A rotating camera mast passes through a white deck, and this fixed part finishes the hole. Heights are from the deck's top; everything is round the mast's axis.

The deck is 6 thick with a 32 mm hole. Under it hangs a bearing housing with the same 32 mm bore, chamfered 0.5 at its mouth; it must be lined up with the deck. Three M3 threads in the housing, on a 44 mm circle at 60, 180 and 300 degrees, pull it up against the deck from above. The upper bearing, 32 outside, has its top face at -7. It must not climb out, and only its outer ring, outside 28.2 mm, may be touched. The mast's shaft is 23 in diameter up to -1 and 25 above that.

Keep sand out of the bearing without rubbing on the mast. A push on the camera can put 6.7 N·m into this joint. Two a year; it is in plain view.

One turned piece can line up deck and housing, hold the bearing and narrow the gap. White acetal suits it: it matches the deck unpainted, and does no harm if the mast ever touches it.

A 31.8 mm spigot goes down through the deck and 0.7 further into the housing's bore, so it centres both: the deck within 0.1, and the housing, where only the two chamfers overlap, within 0.2. That is enough, as the mast still keeps 0.4 of its gap to the ring. It ends 0.3 above the bearing, which can lift no more than that. Its 28.6 mm bore keeps it off everything but the outer ring.

On top lies a flange 60 across and 3 thick. It bears on 14 mm of deck all round the hole and spreads the pull of the three screws when someone pushes the camera. Their holes are countersunk to 6.8 mm to keep the top flat.

The flange's own bore is 26.2 mm, which leaves 0.6 round the 25 mm mast. That narrow gap adds no friction, but it opens upward, and grains under 0.6, which is most sand, fall through it onto the bearing. The ring alone only slows the sand and doesn't keep it out. The upper bearing is still a plain 6804: before the mast is put together, it must be changed to a 6804-2RS, also 20 x 32 x 7, whose rubber seals do. The seals lie inside the outer ring's 28.2 mm, clear of the spigot, and rub on the bearing's own inner ring, not on the mast; the pan drive has their slight drag to turn.

The part in CadQuery (millimetres):

```python
"""Mast ring. Its spigot centres deck and bearing housing (the "foot"), and keeps the upper bearing down.

z is the height above the ground; the deck's top, the brief's zero, lies at DECK_Z.
"""

import math
import cadquery as cq

CLEAR = {2.5: 2.9, 3: 3.4, 4: 4.5}
SINK_D = 6.8  # ISO 10642 M3 head
DECK_Z = 195
DECK_T = 6
RING_D = 60
RING_T = 3
RING_BORE = 26.2
RING_SPIGOT = (31.8, DECK_T + 0.7)
SPACER_BORE = 28.6
FOOT_PCD = 44
RING_SCREW_ANGLES = (60, 180, 300)


def polar(radius, angle):
    return radius * math.cos(math.radians(angle)), radius * math.sin(math.radians(angle))


def revolved(points):
    """A round piece from its (radius, z) outline."""
    return cq.Workplane("XZ").polyline(points).close().revolve(360, (0, 0, 0), (0, 1, 0))


RING_SCREWS = [polar(FOOT_PCD / 2, angle) for angle in RING_SCREW_ANGLES]

r, spigot, low, top = RING_D / 2, RING_SPIGOT[0] / 2, DECK_Z - RING_SPIGOT[1], DECK_Z + RING_T
inner = SPACER_BORE / 2
ring = (
    revolved([(inner, low), (spigot - 0.3, low), (spigot, low + 0.3), (spigot, DECK_Z), (r, DECK_Z), (r, top), (RING_BORE / 2, top),
              (RING_BORE / 2, DECK_Z), (inner, DECK_Z)])
    .copyWorkplane(cq.Workplane("XY", origin=(0, 0, top)))
    .pushPoints(RING_SCREWS)
    .cskHole(CLEAR[3], SINK_D, 90)
)

result = ring
```
